- Retains a thin protective screen in the inlet of a vacuum pump.
- The screen, 0.8 mm thick and 101.8 mm across, lies on a ledge. Heights are from that ledge.
- Recess above the ledge: 102.2 mm bore. Groove in its wall: 103.8 mm diameter, from 0.8 to 2.5 mm.
- The space above the groove belongs to the chamber's seal carrier and must stay free.
- Fitted and removed from above with pliers, many times, without scratching the sealing face.
- It must not jump out when gas rushes in or a tool drops on the screen.
- It may cover only a little of the opening.
- High vacuum, 80 °C, no plating. 600 a year.

An open ring of hard 301 wire springs into the groove and needs no plating.

The wire is flat, 1.5 mm high and 2.5 mm wide. Its square edge sits 0.8 mm deep in the groove, where round wire could cam itself out under a blow. Its height leaves 0.2 mm of play in the 1.7 mm groove, and nothing stands above.

The ring spans 315°. To pass the recess it must close from 103.8 to 102.2 mm, about π × 1.6 = 5 mm at the gap. Pliers, which bend the ring most opposite the gap, must draw the turned-in ends about 5.6 mm together. With an arc of 320° the ends would stand only 4.7 mm apart and meet first. At 315° they stand 8.6 mm apart, which leaves 3 mm between them as the ring passes.

Both ends turn inward on a 12 mm radius, which gives pliers something to grip away from the sealing face. No drilled lugs are needed, so the ring is bent from one length of wire, and the ends shade only a small patch of the screen.

The part in CadQuery (millimetres):

```python
"""Snap ring. z = 0 is at half its height, 1.55 mm above the screen's ledge."""

import math

import cadquery as cq

# The arc leaves 8.6 between the ends, which close by about 5.6 to pass the recess
SNAP_T, SNAP_W, SNAP_D, SNAP_ARC, EAR_R, EAR_ARC = 1.5, 2.5, 103.8, 315, 12, 75


def polar(radius, angle):
    a = math.radians(angle)
    return cq.Vector(radius * math.cos(a), radius * math.sin(a))


def snap_ring_path(offset):
    """Ends and midpoints of the three arcs, offset outward from the centreline."""
    r = (SNAP_D - SNAP_W) / 2
    ear = r - EAR_R  # both ends turn inward, for pliers
    ear_r = EAR_R + offset
    return [
        polar(ear, 0) + polar(ear_r, -EAR_ARC),
        polar(ear, 0) + polar(ear_r, -EAR_ARC / 2),
        polar(r + offset, 0),
        polar(r + offset, SNAP_ARC / 2),
        polar(r + offset, SNAP_ARC),
        polar(ear, SNAP_ARC) + polar(ear_r, SNAP_ARC + EAR_ARC / 2),
        polar(ear, SNAP_ARC) + polar(ear_r, SNAP_ARC + EAR_ARC),
    ]


outer = snap_ring_path(SNAP_W / 2)
inner = snap_ring_path(-SNAP_W / 2)[::-1]

# flat wire, which can't cam out of its groove
result = (
    cq.Workplane("XY", origin=(0, 0, -SNAP_T / 2))
    .moveTo(outer[0].x, outer[0].y)
    .threePointArc(outer[1].toTuple()[:2], outer[2].toTuple()[:2])
    .threePointArc(outer[3].toTuple()[:2], outer[4].toTuple()[:2])
    .threePointArc(outer[5].toTuple()[:2], outer[6].toTuple()[:2])
    .lineTo(inner[0].x, inner[0].y)
    .threePointArc(inner[1].toTuple()[:2], inner[2].toTuple()[:2])
    .threePointArc(inner[3].toTuple()[:2], inner[4].toTuple()[:2])
    .threePointArc(inner[5].toTuple()[:2], inner[6].toTuple()[:2])
    .close()
    .extrude(SNAP_T)
)
```
